- Fixes a bent tube to the shank of a leg orthosis. The tube reaches forward and inward, and springs on it hold up the patient's toes.
- Datum: centre of the seat on the shank's flat outer face; y along the leg.
- The shank offers M5 threads at y ±12, 20 mm deep, in a solid strip 19 mm wide.
- Another clamp begins at y -19.
- Tube: 12 mm outside, 2.5 mm wall, at right angles to the leg. It has 6.2 mm cross holes every 14 mm.
- It must be set in these steps by hand, without tools, and must not turn.
- Load: up to 70 N along the leg, acting up to 157 mm ahead of the datum and 139 mm inward of the tube's axis.
- Every step loads it. 120 a year.

The load bends the tube in its seat with 70 × 0.157 = 11 Nm, and twists it with 70 × 0.139 = 9.7 Nm. Friction alone would be a poor match for the twist, so a knob's M6 stud goes through the tube's cross hole and locks both turning and sliding.

The block is milled from 6061-T6, 20 × 36 × 25 mm. Its 36 mm along the leg leave 1 mm to the next clamp. A 12.1 mm bore crosses it 9 mm above the seat, with 3 mm of metal beneath. Over a 20 mm bore the bending gives end forces of roughly 800 N, which the aluminium takes easily.

Above the tube 10 mm remain for the knob's thread. Two M5 × 30 screws sit in 5 mm counterbores, 12 mm from the middle, and reach 10 mm into the shank. They leave 3 mm of wall beside the bore.

The part in CadQuery (millimetres):

```python
"""Lifter clamp."""

import cadquery as cq


def both(size):
    return -size, size


LEAD_IN = 0.5
CLEAR = {3: 3.4, 4: 4.5, 5: 5.5, 6: 6.6, 8: 9, 10: 11, 12: 13.5}  # ISO 273
HEAD = {3: 5.5, 4: 7, 5: 8.5, 6: 10, 8: 13, 10: 16, 12: 18}  # ISO 4762
LIFTER_BLOCK, LIFTER_SCREWS, LIFTER_ROD_Z, LIFTER_ROD = (20, 36, 25), both(12), 9, (12, 175, 190)

length, width, high = LIFTER_BLOCK
bore = LIFTER_ROD[0] + 0.1

result = (
    cq.Workplane("XY")
    .box(length, width, high, centered=(True, True, False))
    # Bore H7 with a lead-in.
    .faces("<X")
    .workplane(origin=(0, 0, LIFTER_ROD_Z))
    .cskHole(bore, bore + 2 * LEAD_IN, 90)
    .faces(">Z")
    .workplane(origin=(0, 0, 0))
    .hole(6, high - LIFTER_ROD_Z)
    .faces(">Z")
    .workplane(origin=(0, 0, 0))
    .pushPoints([(0, y) for y in LIFTER_SCREWS])
    .cboreHole(CLEAR[5], HEAD[5] + 1.5, 5)
)
```
